The skins of our drone's wing panels are 0.8 mm plastic and ripple where they have no backing. Please design the foremost lengthwise support between them, 120 a year, one for each panel.

With x aft from the root leading edge and y from the centre line, it runs straight from (118, 333.5) to (300, 990). The skins' inner faces lie about 42.9 mm over and 26.1 mm under the chord plane at the root end, and 19.7 mm over and 6.2 mm under it at the outer end.

It crosses three ribs, at y = 410, 568 and 739.5, which are 3, 4 and 3 mm thick. The ribs are slotted from below to half their height, and the supports go in from underneath. Two 3 mm hoses cross at y = 724, 2 mm over and under the chord plane.

The spar takes the wing's bending. Mass counts. Temperatures run from -20 to 40 C.

This part only has to keep two thin skins at their distance, so stiffness for its mass decides. Rigid foam, 3 mm thick, does that over a depth of 68 mm at the root and 25.5 mm at the tip end. It is laser-cut flat, which also gives the curved edges at no extra cost.

The edges follow the skins' inner faces, less the bond line, and are glued along their whole length of 681 mm. That makes each skin field narrow enough not to ripple.

Where it meets a rib it is slotted from above to half its height, and the two lock as a half lap. The line is swept 15.5 degrees to the ribs' normal, so a slot must be wider than its rib: about 4.1 mm for a 3 mm rib and 5.2 mm for the 4 mm one.

A 12 mm hole passes both hoses with room to thread them. It leaves about 3 mm of foam over the lower skin, which is enough because the skin is bonded there.

CAD program (CadQuery, mm):

```python
"""Front stringer A, drawn flat: x runs along it from its root end, y is the height over the chord plane."""

import math
import cadquery as cq

SIDES = (-1, 1)
JOINT, TIP = 325, 1785
BELLY = 27  # depth of the flat underside
OUTER_BELLY = 7
PLAN = [
    (0, 0, 634, 58, BELLY, 150),
    (100, 3, 632, 58, BELLY, 150),
    (200, 14, 619, 56, BELLY, 146),
    (JOINT, 39, 586, 52, BELLY, 135),
    (400, 57, 562, 47.5, 24, 128),
    (500, 84, 520, 39.5, 19, 114),
    (600, 116, 480, 31.5, 14, 98),
    (700, 150, 455, 26, 10.5, 84),
    (800, 185, 448, 23.5, 8.3, 75),
    (875, 211, 454, 22.3, 7.3, 71),
    (950, 237, 470, 21.5, OUTER_BELLY, 70),
    (TIP, 525, 702, 14.5, OUTER_BELLY, 70),
]
REFLEX = (2.38, 3.2, 1.9, 0.8)  # Bernstein weights of the upper surface: crest at 29% of the chord, hollow toward the trailing edge
CHIN = 0.07  # share of the chord over which the underside rounds into the belly
SKIN = 0.8
GLUE = 0.15  # bond line under the skins
SEAM = 0.09  # half the bond line between upper and lower skin
TAIL_T = 0.84  # upright thickness of the lower skin where it ends
INSIDE = SKIN + GLUE
PLY, THICK_PLY, PLAY = 3, 4, 0.2
SPAR_X = 336
FOAM_T = 3  # rigid foam webs hold the skins in shape
FIN_T = 4
ROOT_Y = JOINT + FIN_T
ROOT_FACE = ROOT_Y + THICK_PLY
CRANK = (SPAR_X, 1040)
HOSE_WAY = (724, 0)
HOSE_WAY_D = 12
ELEVON_Y = (1135, 1640)
PITOT_Y = 731
PITOT_BLOCK = (20, 14, 10)
RIBS = {
    "root": (ROOT_Y + THICK_PLY / 2, THICK_PLY, ((70, 110), (186, 221), (238, 273))),
    "pin": (410, PLY, ((88, 131), (149, 187), (205, 235), (253, 278), (350, 393), (411, 438))),
    "joiner": (568, THICK_PLY, ((134, 174), (193, 224), (242, 265), (350, 390))),
    "waist": (PITOT_Y + PITOT_BLOCK[1] / 2 + PLY / 2, PLY, ((240, 265), (283, 322))),
    "crank": (CRANK[1], PLY, ((286, 316),)),
    "inner elevon": (ELEVON_Y[0] - PLY / 2 - GLUE, PLY, ((318, 352),)),
    "servo": (1335, PLY, ((388, 418),)),
    "outer elevon": (ELEVON_Y[1] + PLY / 2 + GLUE, PLY, ()),
}
STRINGER_Y = ROOT_FACE + 0.5
STRINGERS = {
    "Front stringer A": ((118, STRINGER_Y), (300, 990)),
    "Front stringer B": ((177, STRINGER_Y), (302, 860)),
    "Front stringer C": ((229, STRINGER_Y), (306, 737.5)),
    "Front stringer D": ((281, STRINGER_Y), (298, 565.5)),
    "Aft stringer A": ((404, STRINGER_Y), (388, 1038)),
    "Aft stringer B": ((468, STRINGER_Y), (424, 700)),
    "Aft stringer C": ((520, STRINGER_Y), (462, 565.5)),
    "Aft stringer D": ((418, 830), (448, 1131)),
    "Outer stringer A": ((384, 1042), (472, 1333)),
    "Outer stringer B": ((513, 1470), (607, 1766)),
}


def sin(degrees):
    return math.sin(math.radians(degrees))


def cos(degrees):
    return math.cos(math.radians(degrees))


def tan(degrees):
    return math.tan(math.radians(degrees))


def steps(start, end, count):
    return [start + (end - start) * k / count for k in range(count + 1)]


def faired(rows, at, straight_end=False):
    """The other columns of a table at any value of its first, on curves that never overshoot the rows."""
    k = max(min(sum(row[0] <= at for row in rows) - 1, len(rows) - 2), 0)
    last, length = len(rows) - 2, rows[k + 1][0] - rows[k][0]
    t = (at - rows[k][0]) / length

    def rate(i, j):
        return (rows[i + 1][j] - rows[i][j]) / (rows[i + 1][0] - rows[i][0])

    def slope(i, j):
        if i == 0:
            return 0
        if i > last - straight_end:
            return rate(last, j)
        a, b = rate(i - 1, j), rate(i, j)
        return 2 * a * b / (a + b) if a * b > 0 else 0

    return [(1 + 2 * t) * (1 - t) ** 2 * rows[k][j] + t * (1 - t) ** 2 * length * slope(k, j) + t * t * (3 - 2 * t) * rows[k + 1][j] + t * t * (t - 1) * length * slope(k + 1, j)
            for j in range(1, len(rows[0]))]


def station(y):
    """Leading edge, trailing edge, crest, belly and tail length."""
    return faired(PLAN, abs(y), straight_end=True)


def contour(y, face, u):
    """x and distance from the chord plane. u runs from 0 to 1 above; below from 0 to 3, over chin, belly and tail."""
    lead, trail, crest, belly, tail = station(y)
    chord = trail - lead
    if face > 0:
        s = u * u
        fullness = sum(math.comb(3, k) * w * s**k * (1 - s) ** (3 - k) for k, w in enumerate(REFLEX))
        return lead + chord * s, SEAM + crest * u * (1 - s) * fullness + SKIN * s
    if u < 1:
        return lead + CHIN * chord * (1 - cos(90 * u)), SEAM + (belly - SEAM) * sin(90 * u)
    if u < 2:
        return lead + CHIN * chord + (chord * (1 - CHIN) - tail) * (u - 1), belly
    t = u - 2
    return trail - tail * (1 - t), belly - (belly - TAIL_T - SEAM) * (1.5 * t * t - 0.5 * t**3)


def surface(y, face, u, inset=0):
    """x and z of a point that lies so far under the outer surface."""
    (x, h), (xa, ha), (xb, hb) = (contour(y, face, u + step) for step in (0, -1e-5, 1e-5))
    run = math.hypot(xb - xa, hb - ha)
    return x + inset * (hb - ha) / run, face * (h - inset * (xb - xa) / run)


def u_over(x, y, face, inset):
    """u of that surface over a point of the plan."""
    low, high = 0, 1 if face > 0 else 3
    for _ in range(30):
        u = (low + high) / 2
        low, high = (u, high) if surface(y, face, u, inset)[0] < x else (low, u)
    return u


def height(x, y, face, inset=INSIDE):
    """z of that surface over a point of the plan."""
    return surface(y, face, u_over(x, y, face, inset), inset)[1]


def upright(start, end):
    """Stands a flat piece on a line of the plan."""
    way = cq.Vector(end[0] - start[0], end[1] - start[1], 0).normalized()
    return cq.Plane(origin=(start[0], start[1], 0), xDir=way, normal=way.cross(cq.Vector(0, 0, 1)))


def web_outline(start, end, thickness, inset=INSIDE):
    """The room between the skins along a line of the plan; x runs along that line."""
    length, place = math.dist(start, end), upright(start, end)

    def edge(along, face):
        sides = [place.toWorldCoords((along, 0, way * thickness / 2)) for way in SIDES]
        return along, face * min(face * height(p.x, p.y, face, inset) for p in sides)

    top, bottom = ([edge(along, face) for along in steps(0, length, 24)] for face in (1, -1))
    return (
        cq.Workplane("XY")
        .moveTo(*bottom[0])
        .spline(bottom[1:], includeCurrent=True)
        .lineTo(*top[-1])
        .spline(top[-2::-1], includeCurrent=True)
        .close()
    )


def sweep_of(line):
    return math.degrees(math.atan2(line[1][0] - line[0][0], line[1][1] - line[0][1]))


def crosses(line, y):
    return line[0][1] < y < line[1][1]


def x_on(line, y):
    return line[0][0] + (y - line[0][1]) * tan(sweep_of(line))


def run_to(line, y):
    return (y - line[0][1]) / cos(sweep_of(line))


def lap_z(x, y):
    """Ribs cross the spar webs and the stringers in half laps at this height."""
    return (height(x, y, 1) + height(x, y, -1)) / 2


def lap_width(own, other, sweep):
    return other / cos(sweep) + own * abs(tan(sweep)) + PLAY


def lapped_web(line, thickness, inset):
    """A web along a panel, slotted from above for the ribs."""
    web = web_outline(*line, thickness, inset).extrude(thickness / 2, both=True)
    for y, rib_t, _ in RIBS.values():
        if crosses(line, y):
            slot = cq.Workplane("XY").box(
                lap_width(thickness, rib_t, sweep_of(line)), 60, 2 * thickness, centered=(True, False, True)
            )
            web = web.cut(slot.translate((run_to(line, y), lap_z(x_on(line, y), y), 0)))
    return web


name = "Front stringer A"
way = HOSE_WAY
way_d = HOSE_WAY_D

line = STRINGERS[name]
hose_hole = cq.Workplane("XY").cylinder(2 * FOAM_T, way_d / 2).translate((run_to(line, way[0]), way[1], 0))

result = lapped_web(line, FOAM_T, INSIDE).cut(hose_hole)
```
